An instrument's front panel needs 61 keys that work 61 small switches on one upright circuit board, at 3,000 panels a year. The switches stand 2.5 mm off the board. Their rows lie at 0, 16, 40, 55, 70, 86, 101, 117, 135, 151, 166 and 187 mm above the lowest, with up to six keys in a row at 19 mm pitch. The panel is 3 mm thick and leans back by 3.5°: its outer face is 23 mm before the board at the lowest row and 11.7 mm at the highest. Its openings are 10.9 mm high and 0.9 mm wider than the keys, which are 15.5 to 35 mm wide. Eight screw posts, 6 mm across, pass between panel and board, 121 mm apart across the panel and 27, 112, 198 and 258 mm above the lowest row. Three ribs across the panel's back, 28, 126 and 176.5 mm above the lowest row, end 4.5 mm before the board. Gloved fingers press the keys, and spills must not run straight on to the board.

Sixty-one loose caps would need sorting and would leave 61 open holes over the board. One silicone mat, pressed in one mould, puts all keys in place at once and closes the openings from behind.

The mat is 130 x 222 mm and 1.5 mm thick, thin enough to flex under a finger. Because the panel leans and the board doesn't, the keys grow from about 9 mm long at the top to 21 mm at the bottom, so that each stands 2 mm proud at its middle. They taper by 0.6° to leave the mould and have 0.45 to 0.6 mm of play on each side in their openings.

Behind each key a 3 mm stud ends 0.1 mm short of its switch, so no switch is held down at rest. Ribs 3 mm high rest on the board between four groups of rows and along the sides, and hold the mat off the switches. The three across lie behind the panel's ribs, which keep the mat from coming forward. Holes of 6.5 mm clear the six lower screw posts.

The side ribs run along the mat's edges, with their middles 1 mm from the edge, and clear every key by at least 6.5 mm. With their middles at 9.5 mm, inside the screw posts, the right-hand one would lie behind the last 1.3 to 2 mm of the end key in every row, the left-hand one behind up to 0.5 mm of the first, and these keys would tilt and rub or go down hard. At the edges, four of the post holes cut 0.75 mm into the 2 mm ribs and leave 1.25 mm, which still rests on the board.

CAD program (CadQuery, mm):

```python
"""Keypad, upright as in use: x runs across the panel, y from the panel back to the board, whose face is at y = 10, and z up, with the lowest row at z = 93."""

import math
import cadquery as cq

RIB_DRAFT = 0.6
S_BOSS = 6
BOARD_T = 1.6
FACE_Y = -3
FACE_Z = 258
FACE_LEAN = 3.5
KEY_X = 461
KEY_PITCH = 19
KEY_W = 15.5
KEY_H = 10
KEY_PROUD = 2
NUMBER_X, NUMBER_Z, NUMBER_PITCH = 518, 179, 15.4
KEYS = [  # middle x, middle z, width
    (471, 280, 35), (520, 280, 16), (548, 280, 33),
    *[(KEY_X + KEY_PITCH * k, z, KEY_W) for z in (259, 244, 109, 93) for k in range(6)],
    *[(KEY_X + 1 + 23.3 * k, 228, 18) for k in range(5)],
    *[(x, 209.5 - NUMBER_PITCH * k, 17) for x in (KEY_X + 1, 495) for k in range(6)],
    *[(NUMBER_X + KEY_PITCH * k, z, KEY_W) for z in (209.5, *(NUMBER_Z - NUMBER_PITCH * i for i in range(4))) for k in range(3)],
    (NUMBER_X + KEY_PITCH / 2, 194.3, KEY_W + KEY_PITCH), (NUMBER_X + 2 * KEY_PITCH, 194.3, KEY_W)]
MAT_X, MAT_Z, MAT_Y, KEY_BOARD_Y, TACT_H = (443, 573), (76, 298), (5.5, 7), 10, 2.5
MAT_W, MAT_H = MAT_X[1] - MAT_X[0], MAT_Z[1] - MAT_Z[0]
MIDDLE_X, MIDDLE_Z = sum(MAT_X) / 2, sum(MAT_Z) / 2


def inset(span, by):
    return (span[0] + by, span[1] - by)


KEY_BOARD_SCREWS = [(x, z) for x in inset(MAT_X, 4.5) for z in (120, 205, 291)]


def face_y(z):
    return FACE_Y + (z - FACE_Z) * math.tan(math.radians(FACE_LEAN))


def at_y(y):
    """A workplane facing the panel, drawn on in x and z."""
    return cq.Workplane("XZ", origin=(0, y, 0))


mat = (
    at_y(MAT_Y[1])
    .center(MIDDLE_X, MIDDLE_Z)
    .rect(MAT_W, MAT_H)
    .extrude(MAT_Y[1] - MAT_Y[0])
    .edges("|Y")
    .fillet(3)
)

# ribs on the board, none of them behind a key
rib_h = KEY_BOARD_Y - MAT_Y[1]
mat = mat.union(
    at_y(KEY_BOARD_Y)
    .pushPoints([(x, MIDDLE_Z) for x in inset(MAT_X, 1)])
    .rect(2, MAT_H - 24)
    .extrude(rib_h)
)
mat = mat.union(
    at_y(KEY_BOARD_Y)
    .pushPoints([(MIDDLE_X, z) for z in (269.5, 219, 121)])
    .rect(MAT_W - 24, 2)
    .extrude(rib_h)
)

tact_y = KEY_BOARD_Y - TACT_H - 0.1
mat = mat.union(
    at_y(tact_y)
    .pushPoints([key[:2] for key in KEYS])
    .circle(3 / 2)
    .extrude(tact_y - MAT_Y[1])
)

for x, z, width in KEYS:
    outline = cq.Sketch().rect(width, KEY_H).vertices().fillet(1.5)
    mat = mat.union(
        cq.Workplane("XZ", origin=(x, MAT_Y[0], z))
        .placeSketch(outline)
        .extrude(MAT_Y[0] - (face_y(z) - KEY_PROUD), taper=RIB_DRAFT)
    )

mat = mat.cut(
    at_y(KEY_BOARD_Y + BOARD_T)
    .pushPoints(KEY_BOARD_SCREWS)
    .circle((S_BOSS + 0.5) / 2)
    .extrude(10)
)

result = mat
```
